A survey drone carries each front lift motor on a 30 mm carbon tube ahead of the wing. This cover closes the upper half of one such boom. Heights are from the tube's axis, lengths from the wing's leading edge, forward positive.

- It meets the lower cover in the plane of the axis, from −45 to 691. That cover is 48 mm wide and swells to 82 round the motor at 650.
- At −45 it meets the wing, whose top lies 76 mm up. There it covers a peg 52 mm up and a 30 × 11 mm connector 38.5 mm up.
- It is bonded to formers at 445 and 555, to a block that fills its rear end from −45 to −29, and along its edges, from −28 to 603, to strips 10 mm high. Round the motor its edge is bonded to the lower cover's edge alone.
- The motor's plate, 70 mm across, has its underside 27 mm up and leans 7° about the tube's axis. The opposite boom leans the other way and should take a cover of the same shape.
- The propeller turns above: stay below 50 mm from 280 forward.
- The tube carries the thrust; the cover sees 550 Pa of wind, handling, sun and rain.
- 100 a year.

The cover only has to keep its shape in wind and sun, so weight and tool cost decide. I form it from ASA sheet, which stands weather, with a 0.9 mm wall. The sheet has to start thicker, because the rear end measures 182 mm round on a 48 mm base. Clamped 60 mm clear of a male tool on each side, 168 mm of sheet stretch to 302 there: 1.6 mm sheet keeps 0.9 on average, and about 1.3 where the cover is low. The program draws 0.9 throughout. The high sides thin most, so measure them on the first forming. At 100 a year one simple forming tool is enough. A printed shell this long would have to be joined from pieces.

Forming wants draft, so the sides lean in by 3°. The top starts 76 mm high to continue the wing's upper surface over peg and connector. It sinks to 56 mm at 90, 32 at 220 and 26 from 320 on, well under the propeller. Round the motor the shell widens to 82 mm and rises to 28.

The leaning plate moves sideways by 27 × sin 7° = 3.3 mm. I therefore rout a slot instead of a round hole: 72 mm along the boom and 78.6 across. That leaves about 1 mm at the plate's front and back and on the side to which it leans, and 8 mm on the other side, so the same slot serves both booms.

CAD program (CadQuery, mm):

```python
"""Left boom top."""

import math
import cadquery as cq

FRONT_ROTOR_Y = 650
ROTOR_CANT = 7  # the rotors lean toward the fuselage, so that their thrust yaws the aircraft the same way as their torque
SEAM = 0.075  # half the bond line between two half shells
NOSE_FLAT = 0.5  # what a round nose lacks of its tip
DRAFT_ANGLE = 3
DRAFT = math.tan(math.radians(DRAFT_ANGLE))
BOOM_NOTCH = (25, -46)
BOOM_WALL = 0.9
BOOM_HALF, BOOM_H, BOOM_N = 24, 26, 2.6
POD_R, POD_BLEND, POD_H = 41, 30, 28
BOOM_SPLIT = BOOM_NOTCH[1] + 1
HUMP_ROWS = [(BOOM_SPLIT - 5, 76, 7), (-20, 76, 7), (90, 56, 4), (220, 32, 2.8), (320, BOOM_H, BOOM_N), (800, BOOM_H, BOOM_N)]  # y, height, fullness
PLATE_D = 70
PLATE_Z = 27
FRONT = FRONT_ROTOR_Y + POD_R
POINTS, STEP = 20, 6


def bisect(values, x):
    return sum(v <= x for v in values)


def blend(rows, x):
    """The row at x, on smooth curves through the given rows that never overshoot them."""
    x = min(max(x, rows[0][0]), rows[-1][0])
    k = min(bisect([r[0] for r in rows], x), len(rows) - 1) - 1
    step = rows[k + 1][0] - rows[k][0]
    t = (x - rows[k][0]) / step

    def slope(j, i):
        near = [(rows[m + 1][i] - rows[m][i]) / (rows[m + 1][0] - rows[m][0]) for m in (max(j - 1, 0), min(j, len(rows) - 2))]
        return 2 * near[0] * near[1] / sum(near) if near[0] * near[1] > 0 else 0

    return [(1 + 2 * t) * (1 - t) ** 2 * rows[k][i] + t * (1 - t) ** 2 * step * slope(k, i) + t * t * (3 - 2 * t) * rows[k + 1][i] + t * t * (t - 1) * step * slope(k + 1, i)
            for i in range(1, len(rows[0]))]


def spaced(sizes, a, b, step):
    """Stations from a to b that lie a step apart along the outline which sizes(x) draws."""
    fine = [a + (b - a) * (1 - math.cos(math.pi * k / 500)) / 2 for k in range(501)]
    points = [(x, *sizes(x)[:2]) for x in fine]
    run = [0]
    for p, q in zip(points, points[1:]):
        run.append(run[-1] + math.dist(p, q))
    count = 6 * round(run[-1] / step / 6) + 1  # such a number lofts without ripples
    spots = []
    for k in range(1, count):
        s = run[-1] * k / count
        i = bisect(run, s) - 1
        spots.append(fine[i] + (fine[i + 1] - fine[i]) * (s - run[i]) / (run[i + 1] - run[i]))
    return [a, *spots, b]


def curve(points):
    return cq.Edge.makeSpline([cq.Vector(*p) for p in points], parameters=list(range(len(points))))


def lofted(sections):
    """The curved face of a loft along y, built along x from the origin."""
    home = cq.Location((0, 0, 0), (0, 0, 1), 90) * cq.Location(sections[0].startPoint() * -1)
    loft = cq.Solid.makeLoft([section.moved(home) for section in sections])
    face = next(f for f in loft.Faces() if f.geomType() == "BSPLINE")
    return face.moved(home.inverse)


def oval(t, power=2.0):
    return (1 - (1 - min(max(t, 0), 1)) ** power) ** (1 / power)


def boom_sizes(y, high=BOOM_H, full=BOOM_N):
    """A boom swells to a round pod under each motor."""
    off = y - FRONT_ROTOR_Y
    reach = math.sqrt((POD_R + POD_BLEND) ** 2 - (BOOM_HALF + POD_BLEND) ** 2)
    if off < -reach * POD_R / (POD_R + POD_BLEND):
        half = BOOM_HALF + POD_BLEND - math.sqrt(POD_BLEND ** 2 - max(off + reach, 0) ** 2)
    else:
        half = math.sqrt(max(POD_R ** 2 - off ** 2, 0))
    swell = blend([(-80, 0), (-70, 0), (-20, 1), (50, 1)], off)[0]
    return half, (high + (POD_H - BOOM_H) * swell) * oval(1 - off / POD_R, 4), full + (4.5 - BOOM_N) * swell * oval(1 - off / POD_R)


def hump_sizes(y):
    return boom_sizes(y, *blend(HUMP_ROWS, y))


def inside(y, inset):
    """The sizes of the section that lies inset under the outside, in the corners too."""
    half, high, full = hump_sizes(y)
    if not inset:
        return half, high, full
    near = [(hump_sizes(y + inset * math.sin(a)), inset * math.cos(a)) for a in (math.pi * k / 24 for k in range(-12, 13))]
    w, h = (min(s[i] - r for s, r in near) for i in (0, 1))
    span = lambda a, b: 2 / math.hypot(1 / a, 1 / b)
    corner = (2 ** (-1 / full) * span(half, high) - min(half - w, high - h)) / span(w, h)
    fuller = min(max(-1 / math.log2(min(max(corner, 0.5), 0.99)), 2), 1.3 * full) - full
    return w, h, full + fuller * min((FRONT - y) / 20, 1) ** 2


def arch(y, inset=0.0):
    """Points of the half section at y, from the right rim over to the left."""
    half, high, full = inside(y, inset)
    points = []
    for a in (math.pi * k / POINTS for k in range(POINTS + 1)):
        r = (abs(math.cos(a)) ** full + abs(math.sin(a)) ** full) ** (-1 / full)
        z = high * r * math.sin(a)
        points.append(((half - DRAFT * z) * r * math.cos(a), y, z + SEAM))
    return points


def stations(inset):
    return spaced(lambda y: inside(y, inset), BOOM_SPLIT, FRONT - (inset + NOSE_FLAT), STEP)


def half_shell():
    """The wall between the outer surface and the inner one, closed by its rim and its ends."""
    def sheet(inset):
        sections = [arch(y, inset) for y in stations(inset)]
        face = lofted([cq.Wire.assembleEdges([curve(points)]) for points in sections])
        back, *rims, front = sorted(face.Edges(), key=lambda edge: edge.positionAt(0.5).y)
        return face, (back, front), rims, [(points[0], points[-1]) for points in (sections[0], sections[-1])]

    def line(a, b):
        return cq.Edge.makeLine(cq.Vector(*a), cq.Vector(*b))

    faces, ends, rims, corners = zip(sheet(0), sheet(BOOM_WALL))
    steps = [line(a, b) for a, b in zip(corners[0][0], corners[1][0])]  # across the wall, at the back
    chords = [line(*pair[1]) for pair in corners]
    wires = [
        [ends[0][0], ends[1][0], *steps],
        [ends[0][1], chords[0]],
        [ends[1][1], chords[1]],
        [*rims[0], *rims[1], *chords, *steps],
    ]
    caps = [cq.Face.makeFromWires(cq.Wire.assembleEdges(edges)) for edges in wires]
    return cq.Solid.makeSolid(cq.Shell.makeShell([*faces, *caps]))


blank = half_shell()

# under the motor
lean = 2 * PLATE_Z * math.sin(math.radians(ROTOR_CANT))  # a shell serves either boom
cuts = (
    cq.Workplane("XY")
    .moveTo(0, FRONT_ROTOR_Y)
    .slot2D(lean + PLATE_D + 2, PLATE_D + 2)
    .extrude(200, both=True)
)

result = cq.Workplane(obj=blank).cut(cuts, clean=False)
```
